A trolley's wheel motor drives its gear directly from this shaft, at 17:1. Positions run from the inboard face of the brake's hub toward the gear:

- Brake hub, bore 8: 0 to 10, for a 2 mm parallel key, 8 long.
- Bearing 8 x 22 x 7: 15 to 22.
- Magnet rotor, bore 20: 30 to 62, slid on from the brake end and glued.
- Bearing 12 x 28 x 8: 69.5 to 77.5, fitted from the gear end.
- Gear: 86 to 102; 102 teeth, normal module 0.8, left-hand helix of 26°, profile shift -0.6, centres 48.06 mm away.
- Bearing 4 x 16 x 5: 103 to 108, slides on.

Speed reaches 2,200 rpm. The worst torque is 4.1 N m, when the brake bites. The teeth run in grease and must outlast years of daily use. 100 shafts a year.

17:1 against 102 teeth leaves a pinion of 6. Its roots are only 4.3 mm across, too small for a bore, so the teeth are cut on the shaft. A shift of +0.6 frees them of undercut.

The shaft is turned from 16MnCr5, hobbed, case-hardened and ground at the bearing seats. The tips are cut back to 7.5 mm, which leaves a land wide enough to keep a soft core under the case.

From the brake end the diameters rise, 8, 12 and 20 mm, to a 24 mm collar that stops the magnet rotor. From the other end they rise to a 16 mm shoulder for the front bearing.

The hob has 8 mm to run out between that bearing and the teeth, so it must be a small one, 16 mm across at most: a common 25 mm hob needs 10 mm and would cut into the bearing's seat. In this gap the shaft sweeps down to a 4.2 mm neck, just under the roots, close to where the bending moment changes its sign. Torsion gives 16 x 4,100 / (π x 4.2³) = 280 MPa, for short spells only. A 4 mm journal beyond the teeth carries the tip.

The model, in build123d:

```python
"""Rotor shaft. z = 0 is its brake end, 1 mm inboard of the brake hub's inboard face, and z runs toward the gear. The pinion is cut on the shaft, between two round journals. The hob runs out in a swept neck, where the bending moment changes its sign."""

import math
from build123d import *

SIDES = (-1, 1)  # the two flanks of a tooth
UP = (Align.CENTER, Align.CENTER, Align.MIN)
MODULE, HELIX, PRESSURE, SHIFT, BACKLASH = 0.8, 26, 20, 0.6, 0.04  # the shift frees the pinion of undercut
PINION_TEETH = 6
PITCH_R = MODULE / math.cos(math.radians(HELIX)) / 2  # pitch radius for each tooth
PINION_D, PINION_OVER, HOB_RUNOUT = 7.5, 0.5, 8  # the tips are cut back to a land of 0.37, so that a soft core stays under the case
NECK_D, NECK_R, NECK_L = 4.2, 0.5, 6.5  # just under the roots; its corner at the teeth; the length of its sweep
GEAR_W = 16
BEARINGS = {"608": (8, 22, 7), "6001": (12, 28, 8), "6002": (15, 32, 9), "6004": (20, 42, 12), "634": (4, 16, 5)}  # all sealed on both sides
HOUSING_A = 236
HOUSING_L = 52
STACK = 28
STATOR_A = 250
WINDING = 5
MAGNET_OVER = 2
END_T = 6
END_A = HOUSING_A - END_T
TAIL_A = 233
BRAKE_FLANGE = 2
BRAKE_HUB = 10
CASE_A = HOUSING_A + HOUSING_L
CASE_T = 14.5
JOINT_A, GASKET_T = CASE_A + CASE_T, 0.5
LID_A = JOINT_A + GASKET_T
LID_ROOM = 18
OUTER_A = LID_A + LID_ROOM
GEAR_A = OUTER_A - 1 - GEAR_W
PINION_A, PINION_W = GEAR_A - PINION_OVER, GEAR_W + 2 * PINION_OVER
FRONT_A = PINION_A - HOB_RUNOUT - BEARINGS["6001"][2]
ROTOR_A = 217
ROTOR_SEAT = 20
BRAKE_KEY = (2, 8, 1.2, 1)
BRAKE_KEY_A = END_A - BRAKE_FLANGE - BRAKE_HUB / 2
PRESS, SLIP = 0.02, 0.03


def polar(r, angle):
    return r * math.cos(math.radians(angle)), r * math.sin(math.radians(angle))


def turned(points):
    """A solid of revolution about z from (diameter, z) corners."""
    with BuildPart(mode=Mode.PRIVATE) as solid:
        with BuildSketch(Plane.XZ):
            Polygon(*[(d / 2, z) for d, z in points], align=None)
        revolve(axis=Axis.Z)
    return solid.part


def stepped(steps, start, ease=0.4):
    """Corners of a shaft from (diameter, end) steps, with each outer corner chamfered."""
    points, sizes = [], [0, *(d for d, _ in steps), 0]
    for k, (d, end) in enumerate(steps):
        points += [(d - 2 * ease, start), (d, start + ease)] if d > sizes[k] else [(d, start)]
        points += [(d, end - ease), (d - 2 * ease, end)] if d > sizes[k + 2] else [(d, end)]
        start = end
    return points


def teeth(count, shift, hand, outside, width):
    """Helical involute teeth from z = 0 up; one stands on +x at z = 0."""
    normal = math.radians(PRESSURE)
    angle = math.atan(math.tan(normal) / math.cos(math.radians(HELIX)))
    pitch = PITCH_R * count
    base, root, tip = pitch * math.cos(angle), pitch - MODULE * (1.25 - shift), outside / 2
    involute = lambda a: math.tan(a) - a
    half = lambda r: math.degrees((math.pi / 2 + 2 * shift * math.tan(normal)) / count - BACKLASH / (2 * pitch) + involute(angle) - involute(math.acos(min(1, base / r))))
    low, step = max(root, base), 360 / count
    radii = [low + (tip - low) * f for f in ((0, 0.08, 0.25, 0.5, 0.75, 1) if root < base else (0, 1))]
    edges = []
    for k in range(count):
        for s in SIDES:
            flank = [polar(r, k * step + s * half(r)) for r in radii]
            edges += [Edge.make_spline(flank), Edge.make_line(flank[0], polar(root, k * step + s * half(low)))] if root < base else [Edge.make_line(*flank)]
        edges.append(Edge.make_three_point_arc(*[polar(tip, k * step + s * half(tip)) for s in (-1, 0, 1)]))
        edges.append(Edge.make_three_point_arc(polar(root, k * step + half(low)), polar(root, (k + 0.5) * step), polar(root, (k + 1) * step - half(low))))
    twist = hand * math.degrees(width * math.tan(math.radians(HELIX)) / pitch)
    return Solid.extrude_linear_with_rotation(Face(Wire(edges)), (0, 0, 0), (0, 0, width), twist)


ROTOR_STEPS = [(d, a - ROTOR_A) for d, a in ((BEARINGS["608"][0], TAIL_A + BEARINGS["608"][2]), (12, STATOR_A - MAGNET_OVER), (ROTOR_SEAT - SLIP, STATOR_A + STACK + MAGNET_OVER), (24, STATOR_A + STACK + WINDING), (16, FRONT_A),
                                             (BEARINGS["6001"][0], PINION_A - HOB_RUNOUT), (PINION_D, PINION_A + PINION_W), (BEARINGS["634"][0] - PRESS, OUTER_A + BEARINGS["634"][2]))]


def keyway(shaft_d, key, z):
    """A closed keyway on the +x side of a shaft."""
    with BuildPart(mode=Mode.PRIVATE) as way:
        with BuildSketch(Plane((shaft_d / 2 - key[2], 0, z), x_dir=(0, 0, 1), z_dir=(1, 0, 0))):
            SlotOverall(key[1], key[0])
        extrude(amount=key[0])
    return way.part


length, start = ROTOR_STEPS[-1][1], PINION_A - ROTOR_A
with BuildPart() as shaft:
    add(turned([(0, 0), *stepped(ROTOR_STEPS, 0), (0, length)]))
    with BuildSketch(Plane.XZ):
        with BuildLine():
            low, corner, end = (NECK_D / 2, start - NECK_R), (NECK_D / 2 + NECK_R, start), (PINION_D / 2 + 0.1, start - NECK_R - NECK_L)
            TangentArc(low, corner, tangent=(0, 1))
            TangentArc(low, end, tangent=(0, -1))
            Polyline(corner, (end[0], start), end)
        make_face()
    revolve(axis=Axis.Z, mode=Mode.SUBTRACT)
    with Locations((0, 0, start)):
        Cylinder(PINION_D, PINION_W, align=UP, mode=Mode.SUBTRACT)
        add(teeth(PINION_TEETH, SHIFT, 1, PINION_D, PINION_W))
    add(keyway(ROTOR_STEPS[0][0], BRAKE_KEY, BRAKE_KEY_A - ROTOR_A), mode=Mode.SUBTRACT)

result = shaft.part
```
